- Seals a servo motor's power outlet against jets of water and oily dust, at up to about 100 °C.
- Below: a flat plastic face.
- Above: the outlet's underside, with a channel 16.8 wide, 0.8 deep and 19.4 long, open at both ends. The outlet's rails beside it sit hard on the face, so the gap is fixed.
- An opening 12.1 x 14.4, with 0.8 mm corners, is centred in the channel, its longer side across. A plug 13.6 wide and 7 long stands in it, 0.35 from the end away from the lead, and must stay free.
- Four M2 screws outside the channel close the joint.
- 50,000 a year; it is laid in by hand and may be renewed when a lead is changed.

The gap is fixed at 0.8 mm, so thickness alone sets the squeeze. Sheet of 1 mm gives a fifth, enough to seal without a heavy load on four M2 screws. Nitrile suits the oil, and a flat ring of one thickness is simply die cut from sheet.

The outline is 19.2 x 16.6, which leaves 0.1 mm at every edge, so it drops into the channel without buckling. The hole is 13.1 x 14.4: as wide as the opening, but 0.5 mm longer at each end.

That leaves 3.05 mm of rubber at the ends but only 1.1 mm along the sides. The sides are the weak place: squeezed, they spread by nearly 0.3 mm, partly into the edge play and partly toward the plug, which has 0.4 mm free on each side.

The ends spread more, and are why the hole is longer than the opening. Cut to match it, they would be 3.55 mm wide and spread by nearly 0.9 mm, about half of that inward. The plug's back is only 0.35 mm from the opening's end, so the rubber would come about 0.1 mm too far and press on the plug. At 3.05 mm wide, and 0.5 mm farther back, it comes in by about 0.4 mm and leaves the plug nearly 0.5 mm. Only the plug's back needs this, but with both ends alike the gasket goes in either way round.

The part in CadQuery (millimetres):

```python
"""Power gasket."""

import cadquery as cq

POWER = dict(box=(-7.25, 7.25, 16.8, 11), plate=(19.4, 25.6), gap=16.8, deck=-9.7)
OUTLET_WALL = 1.2
ROOM_R = 0.8
GASKET_T = 1
END_ROOM = 0.5  # the hole is this much longer than the opening at each end, so that squeezed rubber stays off the plug


def gasket(box, plate, gap, deck):
    front, rear, width, _ = box
    opening = (
        cq.Workplane("XY")
        .center((front + rear) / 2, 0)
        .rect(rear - front + 2 * END_ROOM - 2 * OUTLET_WALL, width - 2 * OUTLET_WALL)
        .extrude(GASKET_T)
        .edges("|Z")
        .fillet(ROOM_R)
    )
    return (
        cq.Workplane("XY")
        .center((deck + plate[0] / 2) / 2, 0)
        .rect(plate[0] / 2 - deck - 0.2, gap - 0.2)
        .extrude(GASKET_T)
        .edges("|Z")
        .fillet(0.8)
        .cut(opening)
    )


result = gasket(**POWER)
```
